- Holds a small gearmotor and the fixed pin of an idler gear, inside the arm of a rotating camera fork.
- Datum: the fork's turning axis at its rear end; x ahead, y toward the arm's outside, z up.
- Idler: axis at y = 24.5, z = 0; teeth from x = 6.3 to 9.5, hub to 13.35. It turns on a hardened 3 x 16 dowel.
- Motor: 16 mm thick, axis at y = 31.3, z = 8.7, face at x = 15.5 looking rearward. It has a 5.95 mm pilot and M2 threads 5.5 mm above and below the axis. The two axes must keep 11 mm.
- Arm: floor at y = 29, down to a wall at z = -17.5, with M2.5 threads at (x 17, z -8) and (x 25.5, z -13.5). A pocket goes down to y = 21, from x = 5.5 to 24.5 and from z = -4.5 to 17.5. From there a trough for the motor runs on to x = 79, down to y = 23 and from z = 0.4 to 17.5. The cover is at y = 39.6.
- Load: 235 N on the idler when the motor's clutch slips.
- Dry inside; 150 a year.

Gear mesh depends on the distance between motor and pin, so one piece carries both. It is milled from 6061 bar.

Between idler and motor there are only 2.15 mm, so the motor's plate is 2 mm thick, with countersunk screws. That is too thin for the dowel. Loaded 5.6 mm away, it would press on a 2 mm hole with over 700 MPa. A block beside the motor therefore makes the hole 8.5 mm long, and the pressure drops to about 73 MPa. The hole is reamed to 2.98 mm, because the hardened dowel comes at its full size.

The block stands in the arm's pocket and lies against its lower wall with 0.04 mm of play, which sets the bracket's height. An ear 4 mm thick rests on the arm's floor and takes two M2.5 screws from outside, so motor, pin and gears go in as one unit. A small round relief in the inner corner lets the bracket seat on both faces.

The model, in CadQuery:

```python
"""Pan motor bracket. It carries the pan motor and the idler's pin, and lies against the wall of its pocket.

The fork's rear end, the brief's x = 0, is at x = 163 here; y and z are the brief's.
"""

import math
import cadquery as cq

TIGHT = 0.02  # on a shaft that is pressed in
SLIP = 0.04  # off a shaft or spigot that slides in
CLEAR = {2: 2.4, 2.5: 2.9, 3: 3.4, 4: 4.5, 5: 5.5, 6: 6.6}  # ISO 273 clearance holes
SUNK = 2.24  # ISO 10642 head over thread
ARM_ROOM_Z = 17.5
ARM_FLOOR = 29
HEAD_MOTOR_SCREW = 5.5
PAN_M = 0.5
PAN_TEETH = (18, 26, 72)
PAN_MOTOR_X = 178.5
PAN_MOTOR_WAY = 52
PAN_IDLER_Y = PAN_M * sum(PAN_TEETH[1:]) / 2
PAN_MESH = PAN_M * sum(PAN_TEETH[:2]) / 2
PAN_PIN, PAN_PLATE_T, PAN_BLOCK_X, PAN_POCKET, PAN_EARS = (3, 16), 2, 185, (21, -4.5), [(180, -8), (188.5, -13.5)]
PAN_PIN_SEAT = PAN_PIN[0] - TIGHT  # the hardened dowel is bought to size, so its hole takes an undersize reamer


def polar(r, degrees, about=(0, 0)):
    return about[0] + r * math.cos(math.radians(degrees)), about[1] + r * math.sin(math.radians(degrees))


PAN_MOTOR_AT = polar(PAN_MESH, PAN_MOTOR_WAY, (PAN_IDLER_Y, 0))
PAN_MOTOR_SCREWS = [polar(HEAD_MOTOR_SCREW, degrees, PAN_MOTOR_AT) for degrees in (90, 270)]

back, low, edge, high = PAN_MOTOR_X - PAN_PLATE_T, PAN_POCKET[0] + 0.3, PAN_POCKET[1] + SLIP, ARM_ROOM_Z - 0.3
ear, top, front = ARM_FLOOR + 4, PAN_MOTOR_AT[0] + 6, PAN_EARS[1][0] + 3

plate = (
    cq.Workplane("YZ", origin=(back, 0, 0))
    .polyline([
        (low, edge), (ARM_FLOOR, edge), (ARM_FLOOR, -high), (ear, -high), (ear, -2),
        (top, 2), (top, high), (low + 3, high), (low, 6),
    ])
    .close()
    .extrude(PAN_PLATE_T)
    .edges("|X and (>Y or >Z)")
    .fillet(2)
    .edges(cq.selectors.NearestToPointSelector((back + PAN_PLATE_T / 2, ear, -2)))
    .fillet(3.2)
    .edges(cq.selectors.NearestToPointSelector((back + PAN_PLATE_T / 2, low, 6)))
    .fillet(4)
)

block = (
    cq.Workplane("YZ", origin=(PAN_MOTOR_X, 0, 0))
    .polyline([
        (low, edge), (ARM_FLOOR, edge), (ARM_FLOOR, -high), (ear, -high), (ear, -2),
        (PAN_IDLER_Y + 3, 0), (PAN_IDLER_Y + 1, 2.7), (low, 2.7),
    ])
    .close()
    .extrude(PAN_BLOCK_X - PAN_MOTOR_X)
    .edges(cq.selectors.NearestToPointSelector(((PAN_MOTOR_X + PAN_BLOCK_X) / 2, PAN_IDLER_Y + 3, 0)))
    .fillet(3.2)
)

ear_end = cq.Workplane(origin=(PAN_BLOCK_X, ARM_FLOOR, -high)).box(
    front - PAN_BLOCK_X, ear - ARM_FLOOR, high - 10, centered=False
)

corner_relief = (
    cq.Workplane("YZ", origin=(back, 0, 0))
    .center(ARM_FLOOR - 0.8, edge - 0.8)
    .circle(2.4 / 2)
    .extrude(front - back)
)

bracket = plate.union(block).union(ear_end).cut(corner_relief)

# motor spigot, idler pin and motor screws
bracket = (
    bracket.copyWorkplane(cq.Workplane("ZY", origin=(back, 0, 0)))
    .pushPoints([(PAN_MOTOR_AT[1], PAN_MOTOR_AT[0])])
    .hole(6, PAN_PLATE_T)
    .pushPoints([(0, PAN_IDLER_Y)])
    .hole(PAN_PIN_SEAT, PAN_BLOCK_X - back)
    .pushPoints([(z, y) for y, z in PAN_MOTOR_SCREWS])
    .cskHole(CLEAR[2], SUNK * 2, 90, PAN_PLATE_T)
)

# ear screws
bracket = (
    bracket.copyWorkplane(cq.Workplane("ZX", origin=(0, ear, 0)))
    .pushPoints([(z, x) for x, z in PAN_EARS])
    .hole(CLEAR[2.5], 4)
)

result = bracket
```
